Design the ring that surrounds a 160 mm thruster propeller on an underwater vehicle, to raise its thrust and keep ropes and fingers off the blade tips. Taking the face of the thruster's nose as zero, the blades sweep from about 21 to 49 mm and the shaft ends at 68 mm; a four-footed carrier, 163.7 mm across, holds the ring with eight M3 threads at 3 mm, in pairs 4.5 degrees either side of each foot's middle. The propeller has up to 0.15 mm of play to each side, the nearest deck lies 96 mm from the shaft's axis, and 600 a year must stand sea water and knocks.

A duct works only with a small gap at the tips. The bore is 164 mm, so 2 mm stay free, or 1.85 mm with the propeller's play taken up.

Acetal takes up little water, so it keeps that gap, and it bends under a knock where a metal ring would stay dented. The ring is turned from tube, which gives a round bore without a mould, and its screw holes are drilled in a jig.

With a 4 mm wall the outside is 172 mm, which leaves 10 mm to the deck. The ring is 74 mm long and starts 4 mm behind the nose's face. It ends at 70 mm, so it covers the blades and reaches just past the end of the shaft. Eight 3.4 mm holes sit 7 mm from the rear edge, in line with the carrier's threads. Both rims are chamfered.

Alone, the ring keeps ropes and fingers off the tips from the side only. Both its ends are open: fingers curled over the front rim meet the blades 21 mm in, and a loose rope can be drawn in. So a guard of 2 mm stainless wire is asked of the thruster's designer for each end, with gaps of 8 mm at most, and the thruster must not run without them. Neither guard is drawn yet: the model below is the ring alone, and its ends stay open until both are fitted. Behind slots of that width ISO 13857 asks for 20 mm to the danger; the blades lie 21 mm behind the front rim and 25 mm from the rear one.

The front guard lies flat on the rim, 2 mm clear of the shaft's end. The rear one has a 42 mm hole for the 40 mm nose, and goes on before the carrier. Each has four legs along the ring's outside, with flat eyes 2 mm thick and 8 mm wide. Of each pair of the ring's screws, one holds an eye of the front guard and the other an eye of the rear one, so the ring needs no more holes. M3 button screws 12 mm long still reach 5.8 mm into the carrier, and an eye with a screw's head on it leaves 6 mm to the deck.

The guards stop ropes of 10 mm and more. Thinner line can still be drawn in; if the vehicle is to meet it, the lead engineer must choose between closer wires and the thrust that they take. Guards cost some thrust, so it must be measured with them on.

The thrusters' power must still be off before anyone takes hold of the vehicle. A warning that says so is marked by laser on the ring's outside, in each of the four spaces between the pairs of screws.

The model, in build123d:

```python
"""Duct. z = 0 is its rear edge, 4 mm behind the nose's face, and z runs ahead. NOSE_END and DUCT_AT are measured from the thruster's tail."""

from build123d import *

CLEAR = {2.5: 2.9, 3: 3.4, 4: 4.5, 5: 5.5, 6: 6.6, 8: 9, 10: 11}  # ISO 273 medium
NOSE_END = 242
SPIDER_T = 6
SPIDER_FOOT_ANGLE = 4.5
DUCT_D, DUCT_BORE, DUCT_AT, DUCT_L = 172, 164, 238, 74
HANGING = (Align.CENTER, Align.CENTER, Align.MAX)


def outline(*corners, radius=0):
    """A closed outline. A corner's third number rounds it, or chamfers it if negative."""
    with BuildSketch(mode=Mode.PRIVATE) as sketch:
        Polygon(*[c[:2] for c in corners], align=None)
        for corner in corners:
            size = corner[2] if len(corner) > 2 else radius
            vertex = sketch.vertices().sort_by_distance((*corner[:2], 0))[0]
            if size > 0:
                fillet(vertex, size)
            elif size < 0:
                chamfer(vertex, -size)
    return sketch.sketch


def section(*corners):
    """The half section of a turned piece from (diameter, z) corners; a third number chamfers the corner."""
    return Plane.XZ * outline(*[(c[0] / 2, c[1], -c[2] if len(c) > 2 else 0) for c in corners])


def radial(radius, z, angle=0):
    return Rot(0, 0, angle) * Pos(radius, 0, z) * Rot(0, 90, 0)


def drill(places, d, depth):
    with Locations(*places):
        Cylinder(d / 2, depth, align=HANGING, mode=Mode.SUBTRACT)


def duct_screws(radius, z):
    return [radial(radius, z, 90 * k + way * SPIDER_FOOT_ANGLE) for k in range(4) for way in (-1, 1)]


with BuildPart() as duct:
    revolve(section((DUCT_BORE, 0, 1), (DUCT_D, 0, 1), (DUCT_D, DUCT_L, 1), (DUCT_BORE, DUCT_L, 0.5)), Axis.Z)
    # Each pair of screws also holds an eye of the front guard and one of the rear guard; the warning is marked by laser between the pairs
    drill(duct_screws(DUCT_D / 2, NOSE_END + SPIDER_T / 2 - DUCT_AT), CLEAR[3], 6)

result = duct.part
```
